Two of these pads keep a 95 g battery from rattling in the chassis of a small indoor robot that bumps into walls. The battery, 51.5 × 66 mm and at most 10.8 mm thick, lies on a cover, with 2.2 mm between its top and the deck; from the battery's centre, leads run fore and aft out to 15 mm on each side, and flush screw heads in the deck begin 25 mm ahead and 28 mm behind. The battery is changed from below, so the pads must stay on the deck when it is taken out, and 2,000 are needed a year.

A soft pad can fill the gap and also take up the spread in battery thickness. I cut it from 3 mm self-adhesive foam strip on a steel-rule die. In the 2.2 mm gap it is squeezed by 0.8 mm, about a quarter, and it still touches a battery that is up to 0.8 mm thinner.

The glue side goes on the deck, so the pad stays there when the battery drops out. At 8 mm wide it fits between the leads and the battery's edge, with at least 1 mm to either. Its 44 mm length spreads the pressure along the cells and ends 3 mm short of the nearest screw heads. Corners of 1 mm radius are less likely to peel than sharp ones.

CAD program (CadQuery, mm):

```python
"""Battery pad."""

import cadquery as cq

PAD_W = 8
PAD_L = 44
PAD_T = 3
PAD_R = 1

result = (
    cq.Workplane("XY")
    .rect(PAD_W, PAD_L)
    .extrude(PAD_T)
    .edges("|Z")
    .fillet(PAD_R)
)
```
